- Passes 350 A, gas and wire from a robot's torch cable into the torch's shock sensor. Datum: its lower face, heights upward.
- Sensor, below: a flat contact face, a 14 mm spigot standing 10 up with an O-ring over it, a 3 mm dowel at (8, 8), and an M36 × 1 thread for a union nut that pulls this part down.
- Cable plug, from above: 16 mm across, 50 long, with an O-ring 45 to 47 below its top.
- An insulating bush of 30 bore holds the part from 6 to 37; a 5 mm pin enters it at 22, from +y.
- An insulating sleeve covers its upper end. A bracket lies above it from 82 up, open to 38 mm for the cable.
- The plug must come out with one hand tool.
- 400 a year.

Current decides this piece: every joint it crosses must be tightened metal, not a sliding fit. Brass C360 conducts well enough and turns easily.

At the bottom, a 34.6 collar lies inside the nut's thread, and the nut presses it on to the sensor over some 730 mm². Further up, an 11 mm high band of the 30 mm body is slit above and below as far as the axis and parted at one side. One M4 screw draws these jaws shut on the plug. The lower slit still leaves half the ring, 253 mm², or 1.4 A/mm².

The slits would leak gas, so they lie above the plug's O-ring, which seals in the unbroken socket. A 2 mm taper leads that ring in. Further down, though, the ring stands some 0.3 proud of the plug and has to cross both slits, whose edges would cut it if they were sharp. All edges of the slits and of the parting are therefore rounded by 0.5 where they meet the socket, which is deeper than the ring stands out. Below the socket a 6 mm way carries wire and gas on.

Above the jaws the body steps down to 26, which makes room for the sleeve. The part is 79 long, 3 short of the bracket.

The part in build123d (millimetres):

```python
"""Torch stem. Its lower face is at z = -110, so a height in the brief is z + 110; the rear is toward -x."""

import math
from typing import NamedTuple
from build123d import *

DOWN = (0, 0, -1)
NEAR = (0, -1, 0)
FAR = (0, 1, 0)
LEAD_IN = 0.5  # chamfer on bores and spigots
PITCHES = {3: 0.5, 4: 0.7, 5: 0.8, 6: 1.0, 8: 1.25, 10: 1.5, 12: 1.75}  # ISO 261 coarse
CLEARANCE = {3: 3.4, 4: 4.5, 5: 5.5, 6: 6.6, 8: 9, 10: 11, 12: 13.5}  # ISO 273 medium


class Holes(NamedTuple):
    """A pattern of like holes: their mouths, the way out of the metal, and "drill", "flat", "ream" or "tap"."""
    at: list
    out: tuple
    d: float
    depth: float
    kind: str = "drill"
    through: bool = True
    fine: float = 0

    @property
    def pitch(self):
        return self.fine or PITCHES.get(self.d, 0)

    def mate(self, grip):
        """The clearance holes of a piece, grip thick, that is screwed on here."""
        return Holes([Vector(p) + Vector(self.out) * grip for p in self.at], self.out, CLEARANCE[self.d], grip)

    def moved(self, place):
        return self._replace(at=[(place * Pos(p)).position for p in self.at], out=tuple(Plane(place * Plane((0, 0, 0), z_dir=self.out).location).z_dir))

    def seats(self, grip=0):
        """Where the screws' heads bear."""
        return [Plane(Vector(p) + Vector(self.out) * grip, z_dir=self.out).location for p in self.at]

    def threads(self):
        return [{"male": False, "d": self.d, "pitch": self.pitch, "from": tuple(Vector(p)), "to": tuple(Vector(p) - Vector(self.out) * self.depth)} for p in self.at]


def tapped(at, out, size, depth, through=False, fine=0):
    return Holes(at, out, size, depth, "tap", through, fine)


HERE = Location()
LEG_END = -100
HOLDER_Z = (-76, LEG_END)
SLIT = 1.5
STEM_TOP, STEM_STEP, STEM_SEAT, STEM_END = -31, -59, -107, -110
STEM_NECK, STEM_D, STEM_COLLAR, STEM_SOCKET, WIRE_WAY = 26, 30, 34.6, (16, 50), 6
STEM_JAWS = (STEM_STEP - 11, STEM_STEP)  # slit free above and below, and parted at the rear: a screw draws them shut on the torch cable's plug
STEM_PIN = Holes([(0, STEM_D / 2, sum(HOLDER_Z) / 2)], FAR, 5, 6, "ream", False)  # 5 H7, for an insulating pin through the holder and the bush
SPIGOT_D = 14
SPIGOT_SEAT = 12
STEM_DOWEL = Holes([(8, 8, STEM_END)], DOWN, 3, 4.5, "ream", False)


def outline(corners, inset=0.0):
    """A closed wire through corners (x, y, radius), listed anticlockwise and moved inward by inset."""
    points, spans = [Vector(*c[:2]) for c in corners], []
    for k, corner in enumerate(corners):
        a, b = (points[k] - points[k - 1]).normalized(), (points[(k + 1) % len(points)] - points[k]).normalized()
        turn = math.atan2(a.cross(b).Z, a.dot(b))
        inward = Vector(-a.Y - b.Y, a.X + b.X).normalized()
        p = points[k] + inward * (inset / math.cos(turn / 2))
        radius = max(corner[2] - math.copysign(1, turn) * inset, 1) if len(corner) > 2 and corner[2] else 0
        run, sag = radius * math.tan(abs(turn) / 2), radius / math.cos(turn / 2) - radius
        spans.append((p - a * run, p + inward * math.copysign(sag, turn), p + b * run) if radius else (p,))
    edges = []
    for span, following in zip(spans, spans[1:] + spans[:1]):
        edges += [Edge.make_three_point_arc(*span)] if len(span) > 1 else []
        edges.append(Edge.make_line(span[-1], following[0]))
    return Wire(edges)


def box_corners(x0, y0, x1, y1, radius=0):
    return [(x0, y0, radius), (x1, y0, radius), (x1, y1, radius), (x0, y1, radius)]


def anticlockwise(corners):
    area = sum(a[0] * b[1] - b[0] * a[1] for a, b in zip(corners, corners[1:] + corners[:1]))
    return corners if area > 0 else corners[::-1]


def sketch(corners, plane=Plane.XY, height=0.0, inset=0.0):
    return plane.offset(height) * Face(outline(anticlockwise(corners), inset))


def prism(corners, plane, z0, z1, inset=0.0):
    return Solid.extrude(sketch(corners, plane, z0, inset), plane.z_dir * (z1 - z0))


def turned(profile, place=HERE):
    """A solid of revolution from a profile of (radius, height, corner radius) about the z axis of place."""
    return Solid.revolve(sketch(profile, Plane.XZ), 360, Axis.Z).moved(place)


def broken(profile, size=LEAD_IN):
    """A turned profile with a chamfer on each square outside corner."""
    profile, out = anticlockwise(profile), []
    for k, corner in enumerate(profile):
        p = Vector(*corner[:2])
        a, b = p - Vector(*profile[k - 1][:2]), Vector(*profile[(k + 1) % len(profile)][:2]) - p
        cut = min(size, 0.4 * a.length, 0.4 * b.length)
        square = len(corner) == 2 and p.X > 0 and a.normalized().cross(b.normalized()).Z > 0.95
        out += [tuple(p - a.normalized() * cut)[:2], tuple(p + b.normalized() * cut)[:2]] if square else [corner]
    return out


def drill_depth(holes):
    """How deep the full diameter of the drill goes."""
    extra = {"tap": 2.5 * holes.pitch, "ream": 1}.get(holes.kind, 0)
    return holes.depth + (1 if holes.through else extra)


def drilled(*patterns):
    """The metal that patterns of holes take away; threads stand at their major diameter."""
    cutters = []
    for h in patterns:
        r, deep = h.d / 2, drill_depth(h)
        core = r - {"tap": h.pitch / 2, "ream": 0.1}.get(h.kind, 0)
        if h.through or h.kind == "flat":
            floor = [(r, -h.depth - 0.01 * h.through), (0, -h.depth - 0.01 * h.through)]
        else:
            floor = [(r, -h.depth), (core, -h.depth)] * (core < r) + [(core, -deep), (0, -deep - core * math.tan(math.radians(20)))]
        cutter = turned([(0, 0), (r, 0), *floor])
        cutters += [cutter.moved(seat) for seat in h.seats()]
    return cutters


def spot_faces(holes, d, depth):
    """Flat-bottomed counterbores over a pattern."""
    return Holes([Vector(p) + Vector(holes.out) * depth for p in holes.at], holes.out, d, depth, "flat", False)


SOCKET_LEAD = (0.7, 2)  # for the plug's O-ring: on the radius, and deep
STEM = broken([(SPIGOT_D / 2, STEM_END), (STEM_COLLAR / 2, STEM_END), (STEM_COLLAR / 2, STEM_SEAT), (STEM_D / 2, STEM_SEAT), (STEM_D / 2, STEM_STEP), (STEM_NECK / 2, STEM_STEP), (STEM_NECK / 2, STEM_TOP), (STEM_SOCKET[0] / 2 + SOCKET_LEAD[0], STEM_TOP, 0),
               (STEM_SOCKET[0] / 2, STEM_TOP - SOCKET_LEAD[1]), (STEM_SOCKET[0] / 2, STEM_TOP - STEM_SOCKET[1]), (WIRE_WAY / 2, STEM_TOP - STEM_SOCKET[1], 0), (WIRE_WAY / 2, STEM_END + SPIGOT_SEAT, 0), (SPIGOT_D / 2, STEM_END + SPIGOT_SEAT)], 0.3)
STEM_SLITS = (STEM_JAWS[0] - SLIT, STEM_JAWS[1])  # their undersides; each goes in as far as the axis
STEM_PARTING, STEM_GRIP = 2, 5.5  # the gap between the jaws, and from the screw's head to the far jaw
SLIT_ROUND = 0.5  # on the edges of slits and parting in the socket: the plug's O-ring slides over them, 0.3 proud
STEM_LOCK = tapped([(-11.2, STEM_PARTING / 2, sum(STEM_JAWS) / 2)], NEAR, 4, 11.5, True)
STEM_LOCK_HOLE = STEM_LOCK.mate(STEM_GRIP)._replace(kind="flat")
STEM_LOCK_POCKET = spot_faces(STEM_LOCK_HOLE, 7.5, 10)

with BuildPart() as stem:
    add(turned(STEM))
    add([prism(box_corners(-STEM_D, -STEM_D, 0, STEM_D), Plane.XY, z, z + SLIT) for z in STEM_SLITS], mode=Mode.SUBTRACT)
    add(prism(box_corners(-STEM_D, -STEM_PARTING / 2, 0, STEM_PARTING / 2), Plane.XY, *STEM_JAWS), mode=Mode.SUBTRACT)
    fillet([e for e in stem.edges() if all(p.X < 0.01 and abs(math.hypot(p.X, p.Y) - STEM_SOCKET[0] / 2) < 0.01 for p in (e @ 0, e @ 0.5, e @ 1))], SLIT_ROUND)
    add(drilled(STEM_LOCK_POCKET), mode=Mode.SUBTRACT)
    add(drilled(STEM_LOCK_HOLE, STEM_LOCK, STEM_PIN, STEM_DOWEL), mode=Mode.SUBTRACT)

result = stem.part
```
